Design the piece that carries torque from a mower's gear motor shaft into its plastic wheel.

Measure from the hub's inner end, z = 0, outward along the shaft.

- Shaft: 12 diameter, plain, without a shoulder; it ends at z = 24 with an M6 thread.
- Key: 4 wide, from z 3 to 21 with round ends, standing 1.6 proud of the shaft.
- Wheel: hexagon socket, 20.3 across flats at its mouth at z 10 and 20.05 at its floor at z 24. Its floor is clamped against the hub's outer end by the M6 screw.
- The motor's carrier ends at z = -1.5 and must not be touched.
- The hub must stay in place on the shaft when the wheel is taken off.
- Torque: 5 N m rated, 10 N m peak, both ways.
- Wet grass and fertiliser; 20,000 pieces a year.

At 10 N m the key pushes with 10,000 / 6 = 1,670 N on a flank of 1.6 × 14 mm. That is 74 MPa: too much for a plastic, easy for 6061-T6, which also stands wet grass without plating.

The wheel's socket asks for a hexagon, so the hub is cut from 20 mm hexagon bar and no flat has to be milled. It is 24 mm long and ends level with the shaft. Both ends are turned to a chamfer, which leads the wheel on.

The keyway is broached right through, 4 mm wide and 1.8 mm deep, which leaves 0.2 mm over the key and at least 2.2 mm of wall outside it between the chamfers.

An M4 set screw at z 5 holds the hub on the shaft. It lies inboard of the wheel's socket, at right angles to the keyway. The wall under a flat is 4 mm, just the length of the screw.

The model, in OpenSCAD:

```openscad
// Drive hub.

$fn = 96;

HUB_AF = 20;
HUB_L = 24;
SLEEVE_END = 10;
SHAFT_D = 12;
KEY = [4, 4, 18];
KEYWAY = 1.8;

eps = 0.01;

// A hexagon bar with both ends turned to a 45 degree chamfer.
module hub_body() {
    intersection() {
        linear_extrude(HUB_L)
            circle(r = HUB_AF / 2 / cos(30), $fn = 6);
        rotate_extrude()
            polygon([
                [0, 0],
                [HUB_AF / 2 - 0.2, 0],
                [HUB_AF / 2 + 2, 2.2],
                [HUB_AF / 2 + 2, HUB_L - 2.2],
                [HUB_AF / 2 - 0.2, HUB_L],
                [0, HUB_L]
            ]);
    }
}

// The shaft bore with its lead-in chamfer.
module bore() {
    rotate_extrude()
        polygon([
            [0, -eps],
            [SHAFT_D / 2 + 0.5 + eps, -eps],
            [SHAFT_D / 2, 0.5],
            [SHAFT_D / 2, HUB_L + eps],
            [0, HUB_L + eps]
        ]);
}

difference() {
    hub_body();
    bore();

    // keyway to DIN 6885
    translate([0, -KEY[0] / 2, -eps])
        cube([SHAFT_D / 2 + KEYWAY, KEY[0], HUB_L + 2 * eps]);

    // M4 for the set screw
    translate([0, 0, SLEEVE_END / 2])
        rotate([-90, 0, 0])
            cylinder(d = 4, h = HUB_AF);
}
```
